- This ring stands still on a conveyor drum's shaft and, with a ring that turns round it at 130 rpm, keeps cleaning jets and grit off the lip seal.
- Shaft: 16.99 mm diameter.
- It stops against the face of a seal sleeve. Distances run outward from that face.
- The turning ring's bore is 21 mm from -2.2 to -1.2 mm, 25 mm from -1.2 to 1.3 mm and 29 mm from 1.3 to 3.8 mm, where it ends.
- The turning ring can shift 1 mm each way along the shaft and must never touch.
- A fixed bracket stands at 6.3 mm.
- No load beyond the water jet. It is pulled off and scrapped at each seal change.
- 8,000 a year.

Water must be made to turn corners, so the ring follows the steps of its partner. It is 24.5 mm across for the first 2.5 mm and 28.5 mm beyond, which leaves a 0.25 mm radial gap at both steps. Axial gaps are 1.2 mm. After the 1 mm shift, 0.2 mm remains.

The outer face lies at 4.3 mm, half a millimetre proud of the turning ring. A rounded bead adds 0.9 mm and ends 1.1 mm short of the bracket.

The bore is 16.97 mm, 0.02 mm under the shaft. That light press is enough for a ring with no load, and it has to come off again. Chamfers at both ends of the bore help it on.

I choose 303 because it is stainless and cuts freely on a bar lathe. Bead, bore and steps come from one chucking, so the small gaps stay even all round. The ring is then tumbled and polished.

The model, in build123d:

```python
"""Inner labyrinth ring. z runs inward along the shaft; the seal sleeve's face is at z = 0.3."""

from build123d import *

MAIN_BEARING = (17, 40, 12)
MAIN_JOURNAL = MAIN_BEARING[0] - 0.012
END_FLOAT = 1  # the front main bearing locates the drum; the rear one slides so far each way on its shaft
MAZE_D = 29
MAZE_STEP_D = 25
MAZE_GAP = 0.25
MAZE_FACE_Z, BEAD_D, BEAD_H = -4, 22, 0.9
MAZE_STEPS_Z = (-1, 1.5)
MAZE_CLEAR = END_FLOAT + 0.2
INNER_RING_GRIP = 0.02
MAZE_RIM_D, MAZE_BORE = MAZE_D - 2 * MAZE_GAP, MAIN_JOURNAL - INNER_RING_GRIP
MAZE_INNER_BACK = [(MAZE_RIM_D, MAZE_STEPS_Z[0] - MAZE_CLEAR), (MAZE_STEP_D - 2 * MAZE_GAP, MAZE_STEPS_Z[0] - MAZE_CLEAR),
                   (MAZE_STEP_D - 2 * MAZE_GAP, MAZE_STEPS_Z[1] - MAZE_CLEAR), (MAZE_BORE + 0.4, MAZE_STEPS_Z[1] - MAZE_CLEAR)]

with BuildPart() as ring:
    with BuildSketch(Plane.XZ):
        with BuildLine():
            bead = SagittaArc((BEAD_D / 2, MAZE_FACE_Z), (MAZE_RIM_D / 2, MAZE_FACE_Z), -BEAD_H)
            Polyline(bead @ 1, *[(d / 2, z) for d, z in MAZE_INNER_BACK], (MAZE_BORE / 2, MAZE_INNER_BACK[-1][1] - 0.5),
                     (MAZE_BORE / 2, MAZE_FACE_Z + 0.4), (MAZE_BORE / 2 + 0.4, MAZE_FACE_Z), bead @ 0)
        make_face()
    revolve(axis=Axis.Z)

result = ring.part
```
